Several bearings in a polishing robot each sit on a flanged pin, and the distance from its flange to the frame sets the bearing preload. Design the piece that sets this distance.

The pin is 59.96 mm in diameter. Its flange is 128 mm across and takes eight M6 screws on a 108 mm circle, the first at 22.5 degrees. Some of the frame's seats are spot faces 130 mm across. The screws are 16 mm long and bear 3.5 mm above the flange's underside.

The measured stack can ask for anything from 0.1 to 4 mm, chosen to leave 0.03 mm of preload. Radial load goes through the pin, so this piece sees only clamping. Water may reach it. Eleven are fitted to the one robot built each year.

A flat ring does the job, laser-cut from stainless shim steel because water can reach the joint. The thickness is settled after the stack has been measured, so one outline serves every thickness from 0.1 to 4 mm; 2 mm is nominal. Stock sheet comes in steps, often of 0.1 mm or more, and one step too many or too few would swamp the 0.03 mm of preload. So where no single sheet fits, the shim is made up of a sheet under size and foils from 0.02 mm up, all cut to this outline, deburred, and measured together to within 0.01 mm.

The outside is 128 mm, the same as the flange, which leaves 1 mm all round inside the 130 mm spot face. The bore is 60.4 mm, 0.44 mm over the pin, so the ring drops on freely and never centres anything. Eight holes of 6.6 mm on the 108 mm circle pass the M6 screws.

With the thickest shim a screw still has 16 − 3.5 − 4 = 8.5 mm in the frame, more than its own diameter.

CAD program (build123d, mm):

```python
"""Preload shim."""

import math
from build123d import *

CLEAR = {4: 4.5, 5: 5.5, 6: 6.6, 8: 9, 10: 11, 12: 13.5, 16: 17.5, 20: 24}
CAP_D = 128
CAP_PCD = 108
CAP_SCREWS = 8
PIN_D = 60
PRELOAD_SHIM = 2
UP = Location()
CUT = Mode.SUBTRACT


def at_z(z, way=UP):
    return Pos(0, 0, z) * way


def on(frame, places):
    return [frame * place for place in places]


def bolt_circle(pcd, count, face=UP, start=0):
    return [face * Rot(0, 0, start + k * 360 / count) * Pos(pcd / 2, 0, 0) for k in range(count)]


def disc(d, z0, z1, at=UP, mode=Mode.ADD):
    with Locations(at * Pos(0, 0, (z0 + z1) / 2)):
        Cylinder(d / 2, abs(z1 - z0), mode=mode)


def bore(places, *steps, point=False, chamfer_by=0):
    """A stepped hole under each place. A step is (diameter, depth); point ends it in a 118 degree drill's cone."""
    rim = [(0, 0), (steps[0][0] / 2 + chamfer_by, 0)]
    for (d, depth), top in zip(steps, (chamfer_by, *(s[1] for s in steps))):
        rim += [(d / 2, top), (d / 2, depth)][(top == 0):]
    rim.append((0, steps[-1][1] + point * steps[-1][0] / 2 / math.tan(math.radians(59))))
    cutter = Solid.revolve(Face(Wire.make_polygon([(r, 0, -z) for r, z in rim])), 360, Axis.Z)
    with Locations(*places):
        add(cutter, mode=CUT)


CAP_HOLES = bolt_circle(CAP_PCD, CAP_SCREWS, start=22.5)
spigot = PIN_D

# Under each pin's flange. Each is made up 0.1 to 4 thick, to the measured stack, for 0.03 of preload on its pair of bearings; all are drawn alike
with BuildPart() as ring:
    disc(CAP_D, 0, PRELOAD_SHIM)
    bore([at_z(PRELOAD_SHIM)], (spigot + 0.4, PRELOAD_SHIM))
    bore(on(at_z(PRELOAD_SHIM), CAP_HOLES), (CLEAR[6], PRELOAD_SHIM))

result = ring.part
```
